Each side of a robot's tower needs a member that ties its four uprights together at the top and carries a winch and a roller between the two sides.

Requirements, with lengths forward from the rear upright's centre:
- Uprights are 25.4 mm square aluminium tubes at 0, 149.3, 251.3 and 619.3 mm, cut to one height. The part is welded on top of them.
- Winch plate on the inner face: two M5 screws at 21.3 and 71.3 mm, from the outside through the part.
- Roller bracket, same face: two M5 screws at 403.3 and 435.3 mm.
- Hood leg: two 4.8 mm blind rivets from inside, at 221.3 and 241.3 mm.
- All these lie 12.7 mm above the uprights' tops.
- On one side, two motor tabs are welded to the top face.
- A stalled winch pulls each side down with 350 N.
- The two sides are mirrored; one drawing for both is preferred.

Quantity: two a year.

Square tube of the uprights' own size gives flush welds and flat faces for the plates and tabs. It is 6061, 25.4 mm with 1.6 mm walls, sawn to 644.7 mm so that its ends are flush with the outer uprights.

The winch hangs between the first two uprights. With 350 N at 46 mm from the first, the moment is 350 x 46 x 103 / 149 = 11 N m. Over a section modulus of about 1,140 mm³ that is 10 MPa, so the thin wall is enough.

A screw tightened across a thin tube would crush it. The four screw holes are therefore 7.2 mm through both walls, to take a steel sleeve round each M5 screw. The hood's two holes are 4.9 mm and go through the inner wall only, since blind rivets need no access from behind.

All holes lie at mid-height, near the neutral axis in vertical bending. That also makes the rail symmetrical top to bottom: turned over, it serves the other side.

The part in FreeCAD (millimetres):

```python
"""Top rail. Its inner face looks toward +y; the left one is turned over.
The solid's x = 0 is its rear end, 12.7 behind the rear upright's centre.
The places below are measured from the robot's middle, where that centre is at x = -339.3."""

import FreeCAD as App
import Part
from FreeCAD import Vector

TUBE, TUBE_WALL = 25.4, 1.6  # tower tube, square
RIVET_HOLE = 4.9
SLEEVE_HOLE = 7.2
HALF_LENGTH = 352
FRONT_X = 280
CROSS_Z = 1305  # the rear cross rail, below the top rails
FRONT_FACE = FRONT_X + TUBE / 2
WINCH_AT = (-293, CROSS_Z)
HOOD_LEG_X = -108
HOOD_RIVET = 10
HOOD_RIVET_XS = [HOOD_LEG_X + way * HOOD_RIVET for way in (-1, 1)]
WINCH_SCREWS = 25
ROLLER_AT = (80, 1443)
BRACKET_SCREWS = 16


def wall_holes(places, d, through=False):
    """Holes at these places along the tube, in the wall that looks toward +y, or through both walls."""
    depth = TUBE if through else TUBE / 2
    return [
        Part.makeCylinder(d / 2, depth, Vector(place + HALF_LENGTH, TUBE / 2, 0), Vector(0, -1, 0))
        for place in places
    ]


def tower_tube(length):
    """Square tube along x, from its own origin."""
    inside = TUBE - 2 * TUBE_WALL
    outer = Part.makeBox(length, TUBE, TUBE, Vector(0, -TUBE / 2, -TUBE / 2))
    inner = Part.makeBox(length, inside, inside, Vector(0, -inside / 2, -inside / 2))
    return outer.cut(inner)


screws = [at[0] + way * half for at, half in ((WINCH_AT, WINCH_SCREWS), (ROLLER_AT, BRACKET_SCREWS)) for way in (-1, 1)]

holes = wall_holes(screws, SLEEVE_HOLE, True) + wall_holes(HOOD_RIVET_XS, RIVET_HOLE)
result = tower_tube(FRONT_FACE + HALF_LENGTH).cut(holes)
Part.show(result)
```
